Background: a robot's forearm tube must end in something that plugs into the first wrist joint and can be unscrewed for repair. Distances run from the joint's port face, positive toward the tube.

- Port: 70 H7 bore. Twelve radial M3 × 8 screws at −4.8 mm, the first at 15°, their heads bearing 36.5 mm from the axis. A 3.1 mm slot at 0° takes a 3 mm pin, 8 mm long.
- A rubber band covers the port's edge up to +1.5 mm.
- Tube: 80 mm outside, bored 75 mm for 23 mm, its end at +4.5 mm; glued. A 4 mm pin at 180° and +15.5 mm.
- A cable grommet fits a 14 × 10 mm slot in a 1.6 mm web, its head seated at −3 mm, long axis at 15°.
- 28 N m of bending and 28 N m of twist together.
- 3,000 a year.

Two round fits on one axis call for turning, here from 6061-T6, which also holds M3 threads well.

The spigot is 69.97 mm across and 8.5 mm long. A 76 mm collar, 1.5 mm thick, stops it on the port's face and lies under the band. An 80 mm rim then runs flush with the tube, and a 74.9 mm sleeve, 22 mm long, leaves 0.1 mm for glue.

Under both loads a screw takes √(67² + 133²) = 149 N, which an M3 can hold by friction. The threads are blind, and the 46 mm pocket leaves about 3 mm of metal behind the drill points.

A web across the spigot carries the grommet. It is 2.5 mm thick, dished to 1.6 mm over the middle 25 mm, where the slot is milled. Behind it the bore opens in a cone to 68 mm, which saves weight. Cross holes take the two pins.

The part in OpenSCAD (millimetres):

```openscad
// Wrist collar. Bonded and pinned in the forearm tube, screwed into the port of J4.

$fn = 180;
eps = 0.01;

LEAD = 0.5;  // lead-in chamfer
PORT_PLAY = 0.03;  // a spigot is turned so much under its port, within 0.01, and that is bored H7; the ring of screws closes that gap and clamps the land on it
BOND = 0.1;
TIGHT = 0.02;
STOP_T = 1.5;  // collar that stops a spigot on the port's face
PITCH = 0.5;  // M3
TAP_DRILL = 2.5;
DRILL_POINT = 118;
BOARD_T = 1.6;

// J4's port
land_d = 76.4;
land_l = 8.5;
spigot_d = 70;
radial_n = 12;  // screws round a port, so far from its face
radial_m = 3;
radial_z = 4.8;
radial_thread = 7.2;  // depth of a radial screw's thread in a spigot
pin_d = 3;  // clocks a spigot in its port
pin_l = 8;

slot = [14, 10];  // a grommet's slot
AXLE_LEAD = 105;

COLLAR_FLOOR = -3;  // a web across each collar, dished to take the harness's grommet
COLLAR_WEB = 2.5;
COLLAR_DISH = 25;
FORE_D = 80;
FORE_SOCKET = 75;
FORE_LAP = 22;
WRIST_RIB = 3;  // collar between forearm tube and J4
WRIST_BORE = 46;
WRIST_SLEEVE = 68;
LAP_PIN = 4;

spigot_r = (spigot_d - PORT_PLAY) / 2;
pin_depth = pin_l - (land_d - spigot_d) / 2 + 0.2;
rib = STOP_T + WRIST_RIB;
end = rib + FORE_LAP;

// A thread or reamed seat from z = 0 down, with the drilled hole and its point beyond.
module blind_hole(d, depth, drill, drill_depth) {
    point = drill / 2 / tan(DRILL_POINT / 2);
    rotate_extrude()
        polygon([
            [0, 1], [d / 2, 1], [d / 2, -depth], [drill / 2, -depth],
            [drill / 2, -drill_depth], [0, -drill_depth - point]
        ]);
}

module thread_hole(m, depth) {
    blind_hole(m, depth, TAP_DRILL, depth + 2 * PITCH);
}

module dowel_hole(d, depth) {
    blind_hole(d, depth, round(d) - 0.2, depth + 1);
}

// A place on a round face, with its z pointing outward.
module radial(r, angle, z) {
    rotate([0, 0, angle]) translate([r, 0, z]) rotate([0, 90, 0]) children();
}

// Threads and pin seat of a spigot that stops at z = 0 and reaches down into its port.
module spigot_holes() {
    for (k = [0 : radial_n - 1])
        radial(spigot_r, (k + 0.5) * 360 / radial_n, -radial_z)
            thread_hole(radial_m, radial_thread);
    radial(spigot_r, 0, -land_l / 2) dowel_hole(pin_d - TIGHT, pin_depth);
}

// The slot that keys a grommet, in a web from z up. In a hub and in a board it lies at the same angle, so that the harness is at rest in the middle of the range.
module grommet_slot(z) {
    translate([0, 0, z - eps])
        rotate([0, 0, AXLE_LEAD + 90])
            linear_extrude(BOARD_T + 2 * eps)
                hull()
                    for (side = [-1, 1])
                        translate([side * (slot[0] - slot[1]) / 2, 0]) circle(d = slot[1]);
}

module wrist_collar_outline() {
    collar = land_d / 2 - 0.2;
    lap = (FORE_SOCKET - BOND) / 2;
    bore = WRIST_BORE / 2;
    web_back = COLLAR_FLOOR + COLLAR_WEB;
    dish = COLLAR_FLOOR + BOARD_T;

    // From the spigot's tip up to the top of its stop collar, and on to the end of the lap.
    outside = [
        [spigot_r - LEAD, -land_l], [spigot_r, LEAD - land_l], [spigot_r, 0],
        [collar, 0], [collar, STOP_T],
        [FORE_D / 2, STOP_T], [FORE_D / 2, rib], [lap, rib],
        [lap, end - LEAD], [lap - LEAD, end]
    ];
    // The sleeve, and the back of the web from the bore to the axis.
    back = [
        [WRIST_SLEEVE / 2, end], [WRIST_SLEEVE / 2, rib + 2],
        [bore, web_back], [COLLAR_DISH / 2, web_back], [COLLAR_DISH / 2, dish], [0, dish]
    ];
    // The pocket in the spigot, out to its mouth.
    front = [
        [0, COLLAR_FLOOR], [bore, COLLAR_FLOOR],
        [bore, LEAD - land_l], [bore + LEAD, -land_l]
    ];
    polygon(concat(outside, back, front));
}

difference() {
    rotate_extrude() wrist_collar_outline();
    spigot_holes();
    grommet_slot(COLLAR_FLOOR);
    radial(FORE_D / 2, 180, rib + FORE_LAP / 2)
        translate([0, 0, -8]) cylinder(d = LAP_PIN - TIGHT, h = 8);
}
```
